When a ball carriage is lifted off its rail, its two upper rows must stay in place. This piece holds them from above the rail. Heights are from the bed, widths from the centreline.

- 3 mm balls centred 7.4 mm out at height 14.7 mm. The block's ridge below them has its edge 7.7 mm out at 13.16 mm; the opening to it must stay under 3 mm.
- The rail's top is at 15 mm, 10.6 mm wide, sloping to 15 mm wide at 13.8 mm. No contact in service.
- The block's throat is 15.4 mm wide with its roof at 17.2 mm and 0.5 mm corner radii.
- End caps stand 39.4 mm apart. Each has a socket 1.8 mm deep, centred at height 16.7 mm, narrowing to about 6.05 × 0.85 mm.
- It slides in lengthwise and carries no working load, only the balls during handling.
- Grease, up to 70 °C.
- Needed: 50,000 a year.

With only loose balls to hold, a plastic strip is strong enough. Acetal withstands the grease and lets passing balls slide. It is injection moulded with the parting on its flat back, so the mould needs one straight pull.

The body is 39.0 mm long, leaving 0.2 mm at each cap. It is 14.4 mm wide, which keeps it clear of the throat's corner radii, and its back lies 0.1 mm under the roof. Below, it follows the rail's crown at 0.25 mm.

Each side is hollowed to 1.6 mm radius round the ball centres, giving the balls 0.1 mm of clearance. The edges reach down to height 15.1 mm. From there to the block's ridge is about 2.7 mm, so a 3 mm ball cannot pass.

A tongue 6 × 0.8 mm projects 1.6 mm at each end and plugs into the cap's socket.

The model, in OpenSCAD:

```openscad
// Top retainer.

$fn = 96;

PLAY = 0.1;  // a side, where one piece plugs into another
END_PLAY = 0.2;  // at each end, where one piece plugs into another
RAIL_W = 15;
RAIL_H = 15;
CROWN_W = 10.6;
WAIST_W = 10;
FOOT_H = 3.5;
SHOULDER_Z = FOOT_H + (RAIL_W - WAIST_W) / 2;  // the foot rises to the waist at 45 degrees
WAIST_TOP = 9.35;
RIDGE_LOW = 10.3;
RIDGE_HIGH = 13.8;
BALL_Y = 7.4;  // centres of the loaded balls
ROWS_Z = 12.2;
ROW_PITCH = 5;
BLOCK_L = 39.4;
ROOT_R = 0.5;
THROAT_W = 15.4;
THROAT_TOP = 17.2;
RETAINER_GAP = 0.25;  // to the rail
RETAINER_R = 1.6;  // round the balls
RETAINER_LIP_Z = 15.1;  // the top retainer's edges reach down to here
TONGUE_W = 6;
TONGUE_T = 0.8;
TONGUE_L = 1.6;
INSERT_L = BLOCK_L - 2 * END_PLAY;  // of what lies between the caps
RETAINER_L = INSERT_L + 2 * TONGUE_L;  // over the ends that plug into them
SIDES = [1, -1];

edge = THROAT_W / 2 - ROOT_R;
top = THROAT_TOP - PLAY;

// The corners of an outline, from those of its +Y half, bottom to top.
function symmetric(half) =
    concat(half, [for (i = [len(half) - 1 : -1 : 0]) [-half[i][0], half[i][1]]]);

// The rail's section above its underside, grown all round.
module rail_outline(grow = 0) {
    offset(delta = grow)
        polygon(symmetric([
            [RAIL_W / 2, 0],
            [RAIL_W / 2, FOOT_H],
            [WAIST_W / 2, SHOULDER_Z],
            [WAIST_W / 2, WAIST_TOP],
            [RAIL_W / 2, RIDGE_LOW],
            [RAIL_W / 2, RIDGE_HIGH],
            [CROWN_W / 2, RAIL_H]
        ]));
}

module retainer_section() {
    difference() {
        polygon(symmetric([[edge, RETAINER_LIP_Z], [edge, top]]));
        rail_outline(RETAINER_GAP);
        for (side = SIDES, row = SIDES)
            translate([side * BALL_Y, ROWS_Z + row * ROW_PITCH / 2])
                circle(r = RETAINER_R);
    }
}

module retainer() {
    union() {
        rotate([90, 0, 90])
            linear_extrude(height = INSERT_L, center = true)
                retainer_section();
        translate([-RETAINER_L / 2, -TONGUE_W / 2, top - TONGUE_T])
            cube([RETAINER_L, TONGUE_W, TONGUE_T]);
    }
}

retainer();
```
